A laser cutter of about 2100 kg is lifted by four eye bolts, with slings that hang straight down from a lifting frame. This part holds an eye bolt at the front end of each of the two side girders.

The eye bolt is an M20 with a shank 30 mm long and a collar of 40 mm diameter, which must seat fully. The girder is a steel tube 150 mm wide with a 6 mm wall. It is welded into a frame that is then stress-relieved and painted.

Datum: the girder's top face. The bolt's axis stands 50 mm behind the girder's front end and 62 mm from its inner side. A shock absorber begins 85 mm behind the axis. In service the eye bolt is out, and a bellows closes over the place with its roof 62 mm above the girder.

The frame is stiff, so assume that only two of the four points carry: 2100 x 9.81 / 2 = 10.3 kN each. We need 600 a year, two per machine.

The girder's 6 mm wall would give an M20 thread only 6 / 2.5 = 2.4 turns, so the thread needs a block of its own. I saw it from 50 mm square S235 bar, tap it right through, and weld it to the girder. It then goes through the furnace and the paint shop with the frame.

The height follows from the eye bolt. Its shank is 30 mm long, and the block is 35, so the collar seats before the tip can meet the girder. The bellows' roof stays 27 mm above the block.

The 50 mm square carries the whole 40 mm collar with 5 mm to spare, and gives 200 mm of weld round the foot.

At 10.3 kN the thread is lightly loaded. Taking half the cylinder as steel, π x 20 x 30 / 2 = 942 mm² shears at 11 MPa. A weld with a 3 mm throat would see 10,300 / (200 x 3) = 17 MPa.

The weakest link is the girder's 6 mm top wall, which the block pulls upward between side walls 138 mm apart. I count only a strip 100 mm long, 25 mm more than the block at each end. Its full yield moment is 235 x 6² / 4 x 100 = 211,500 N mm. It would fold at both side walls and along the block's outer edge, 81 mm from the inner wall and 57 mm from the outer one. The bolt pulls 56 mm from the inner wall, so that takes 2 x 211,500 x (1/81 + 1/57) x 81/56 = 18,300 N, 1.8 times the load.

The part in build123d (millimetres):

```python
"""Lifting boss."""

from build123d import *

LIFT_BOSS = (50, 35)
EYE_BOLT = 20
CUT = Mode.SUBTRACT
FROM_FLOOR = (Align.CENTER, Align.CENTER, Align.MIN)


def rods(axis, centres, d, span, mode=Mode.ADD):
    mid = sum(span) / 2
    with Locations(*[{"X": (mid, u, v), "Y": (u, mid, v), "Z": (u, v, mid)}[axis] for u, v in centres]):
        Cylinder(d / 2, max(span) - min(span), rotation={"X": (0, 90, 0), "Y": (90, 0, 0), "Z": (0, 0, 0)}[axis], mode=mode)


def disc(d, span, mode=Mode.ADD):
    rods("Z", [(0, 0)], d, span, mode)


with BuildPart() as boss:
    Box(LIFT_BOSS[0], *LIFT_BOSS, align=FROM_FLOOR)
    disc(EYE_BOLT, (0, LIFT_BOSS[1]), CUT)

result = boss.part
```
